This part closes the rear of a 20.3 mm square stepper motor and centres the rotor's rear bearing; the air gap is only 0.06 mm. Measured rearward from the stator's end face, the 9 x 4 mm bearing spans 0 to 4 mm, a wave spring 0.6 mm high and pushing with 6 N follows, and the motor ends at 6 mm. The stator's bore is honed to 11 mm, and the rotor begins 2 mm inside it. Round the bearing stand the coils, in an insulator that begins 6 mm from the axis and ends in an octagon 17.4 mm across flats, 3 mm high, with a 0.8 mm board on top whose inner edge is 6.25 mm from the axis. Four M2 screws, with heads 4 x 1.6 mm, pass on a 16 mm square and may not stand out. A plug housing slides into a dovetail in the top side, 9.6 mm wide outside and 11.4 mm inside. Radial load is 5 N; 20,000 a year.

Concentricity decides this part. A spigot of 10.995 mm enters the stator's bore by 1 mm, and the 9 mm bearing seat lies inside the same boss. Both are turned from the same side, so they can run true within 0.02 mm.

The rest is die cast in A380: a cavity round the boss for the coils, a 1.4 mm end wall, and the dovetail, open toward the stator so that the plug housing is trapped on assembly. The outer wall is about 1.1 mm at the joint. The boss widens by 2° toward the end wall for the die and still clears the insulator by 0.15 mm and the board by 0.37 mm.

The screw heads sink 1.6 mm into pockets. So near the edge a closed pocket would leave a sliver of wall, so these run out at the corners. Pads inside, 1.1 mm deeper than the heads' seats, keep 0.8 mm of metal between pocket and cavity. The two upper pads stand in the dovetail's inner corners. The dovetail's corner lies 5.71 mm from the middle and the pocket's edge 5.70 mm, and the pocket is 0.2 mm deeper than the end wall, so without these pads a slit 0.2 mm high and 1.2 mm long would open into the motor. With them at least 0.4 mm of metal is left between pocket and dovetail.

The plug housing has to clear these two pads, or they would hold the bell 1.3 mm off the stator. Its designer is asked to cut its two inner corners back by 0.8 mm, from 5.66 to 4.86 mm from the middle, over its rear 1.4 mm. The pads reach to 5.02 mm from the middle there and stand 1.3 mm high, which leaves 0.16 mm beside them and 0.1 mm before their ends. The 5.6 mm hole in the end is as wide as the bearing's inner ring.

CAD program (CadQuery, mm):

```python
"""Rear bell 8. z = 0 is its outer face, the stator's end face lies at z = -6, and y is up."""

from math import cos, radians, sin, sqrt, tan
import cadquery as cq


def polar(radius, angle):
    return radius * cos(radians(angle)), radius * sin(radians(angle))


def pinwheel(x, y):
    """A point and its three copies at quarter turns."""
    return [(x, y), (-y, x), (-x, -y), (y, -x)]


def both_sides(points):
    """Closes the right half of an outline with its mirror image."""
    return [*points, *[(-x, y) for x, y in points[::-1]]]


def slope(height, angle):
    return height * tan(radians(angle))


STOCK = 0.4  # on the machined faces of a die casting
DRAFT_OUT = 1
DRAFT_IN = 2
LEAD_IN, CAST_FILLET = 0.3, 0.6
CLEARANCE = 2.2
CAP_HEAD = 3.8  # ISO 4762

# Bearing 684
BEARING_OUTSIDE = 9
INNER_RING = 5.6
SHOULDER = 7.4  # a shoulder outside this diameter touches the outer ring only
WASHER = 0.6  # fitted height of the wave washer behind that ring

# Winding
POLES = 8
BORE = 11
YOKE = 8.7  # radius of the yoke's inside
RIM = 3  # height of the insulator over the stack

SPIGOT = 1  # how far a bell enters the stator's bore
SPIGOT_PLAY = 0.005  # of that spigot, h6, in the honed bore, H6: it centres the rotor in the air gap
RELIEF = 0.5  # in front of a bearing's inner ring
CAVITY_PLAY = 0.15  # round the insulator's top, where the drafted cavity is narrowest
DOVETAIL = 35  # angle of the flanks that hold the lead outlet in the rear bell
REAR_PAD = (1.2, 1.1)

# NEMA 8 frame
FACE = 20.3
HOLES = 16  # side of the square of mounting holes
FRONT = 5.5  # length of the front bell
REAR = 6  # length of the rear bell
FLOOR = 1.4  # thickness of a bell's end wall
SEAT = 1.5  # depth of the front bearing under the face
CORNER = 1.5  # chamfer of the bells and of the stator
SUNK = 1.6  # depth of the screws' heads
NOTCH = 9.6  # width of the lead outlet

REAR_SEAT = REAR - FRONT + SEAT - WASHER


def section(points):
    """A solid of revolution round the z axis, from (diameter, z) points."""
    half = [(d / 2, z) for d, z in points]
    return cq.Workplane("XZ").polyline(half).close().revolve(360, (0, 0), (0, 1))


def frustum(low, lower, high, upper):
    """A drafted block between two outlines with the same number of corners."""
    return (
        cq.Workplane("XY", origin=(0, 0, low))
        .polyline(lower).close()
        .workplane(offset=high - low)
        .polyline(upper).close()
        .loft(ruled=True)
    )


def yoke_polygon(radius):
    """The polygon with a side across each pole; the first pole points up."""
    half = 180 / POLES
    return [polar(radius / cos(radians(half)), 90 + half * (2 * k + 1)) for k in range(POLES)]


def body_outline(face, chamfer_by, inset=0):
    """The square of a frame, with chamfered corners, drawn in by the inset on every side."""
    half = face / 2 - inset
    short = half - chamfer_by + inset * (2 - sqrt(2))
    return [p for pair in zip(pinwheel(half, short), pinwheel(short, half)) for p in pair]


def quarter_turns(shape):
    return [shape.rotate((0, 0, 0), (0, 0, 1), 90 * k) for k in range(4)]


joint, end = -REAR - STOCK, -REAR - SPIGOT - STOCK

body = frustum(
    joint, body_outline(FACE, CORNER, slope(STOCK - joint, DRAFT_OUT)),
    STOCK, body_outline(FACE, CORNER),
)

# The spigot and the bearing's boss
spigot = BORE + STOCK
grow = 2 * slope(-FLOOR - end, DRAFT_IN)
boss = section([(0, end), (spigot, end), (spigot + grow, -FLOOR), (0, -FLOOR)])

# The room for the end turns, round the spigot and the bearing's boss
inside = YOKE + CAVITY_PLAY + slope(RIM + STOCK, DRAFT_IN)
cavity = (
    cq.Workplane("XY", origin=(0, 0, joint))
    .polyline(yoke_polygon(inside)).close()
    .extrude(-FLOOR - joint, taper=DRAFT_IN)
    .cut(boss)
    .faces(">Z").edges().fillet(CAST_FILLET)
)


def outlet_notch(grow=0):
    """The dovetail that holds the lead outlet, widened by its draft."""
    back = YOKE + CAVITY_PLAY
    inner, outer = NOTCH / 2 + slope(FACE / 2 - back, DOVETAIL), NOTCH / 2
    bottom = min(YOKE - CAST_FILLET, sqrt(2) * YOKE - inner) - 0.3
    rise = slope(grow, DOVETAIL / 2)
    return both_sides([
        (inner + grow, bottom - grow),
        (inner + grow, back + rise),
        (outer + grow, FACE / 2 + rise),
        (outer + grow, FACE / 2 + 1 + grow),
    ])


notch = frustum(joint, outlet_notch(slope(-FLOOR - joint, DRAFT_IN)), -FLOOR, outlet_notch())

bell = body.union(boss).cut(cavity).cut(notch)

# Pads keep a wall between the screws' pockets and the cavity
beside, under = REAR_PAD
pad_end = -SUNK - under
pad_radius = CAP_HEAD / 2 + beside
pad_draft = slope(-FLOOR - pad_end, DRAFT_IN)
pad = cq.Workplane(
    obj=cq.Solid.makeCone(
        pad_radius - pad_draft, pad_radius, -FLOOR - pad_end, cq.Vector(HOLES / 2, HOLES / 2, pad_end)
    )
).intersect(
    frustum(
        pad_end, body_outline(0.95 * FACE, 0.95 * CORNER, pad_draft),
        -FLOOR, body_outline(0.95 * FACE, 0.95 * CORNER),
    )
)
for tool in quarter_turns(pad):  # after the notch, which would cut the upper pads away
    bell = bell.union(tool)


def pocket_outline(plane, radius):
    """Round the screw's head, and open to the corner of the bell."""
    at, far = HOLES / 2, HOLES / 2 + CAP_HEAD + 0.8
    near, middle = at - radius, at - radius * sqrt(0.5)
    return (
        plane.moveTo(far, near)
        .lineTo(far, far)
        .lineTo(near, far)
        .lineTo(near, at)
        .threePointArc((middle, middle), (at, near))
        .close()
    )


# The cored pockets for the screws' heads
across = CAP_HEAD + 0.8
pocket = pocket_outline(cq.Workplane("XY", origin=(0, 0, -SUNK)), across / 2)
pocket = pocket_outline(
    pocket.workplane(offset=SUNK + STOCK), across / 2 + slope(SUNK + STOCK, DRAFT_IN)
).loft(ruled=True)
for tool in quarter_turns(pocket):
    bell = bell.cut(tool)

# The machined spigot, joint face and bearing bore
end, far, spigot = -REAR - SPIGOT, 2 * FACE, BORE - SPIGOT_PLAY
inside_cut = section([
    (0, end - 1),
    (far, end - 1),
    (far, -REAR),
    (spigot, -REAR),
    (spigot, end + LEAD_IN),
    (spigot - 2 * LEAD_IN, end),
    (BEARING_OUTSIDE + 2 * LEAD_IN, end),
    (BEARING_OUTSIDE, end + LEAD_IN),
    (BEARING_OUTSIDE, -REAR_SEAT),
    (SHOULDER, -REAR_SEAT),
    (SHOULDER, RELIEF - REAR_SEAT),
    (INNER_RING, RELIEF - REAR_SEAT),
    (INNER_RING, 1),
    (0, 1),
])
outer_face = cq.Workplane("XY").box(2 * FACE, 2 * FACE, 1, centered=(True, True, False))
screw_holes = (
    cq.Workplane("XY", origin=(0, 0, -REAR - 2))
    .rarray(HOLES, HOLES, 2, 2)
    .circle(CLEARANCE / 2)
    .extrude(REAR + 3)
)

result = bell.cut(inside_cut).cut(outer_face).cut(screw_holes)
```
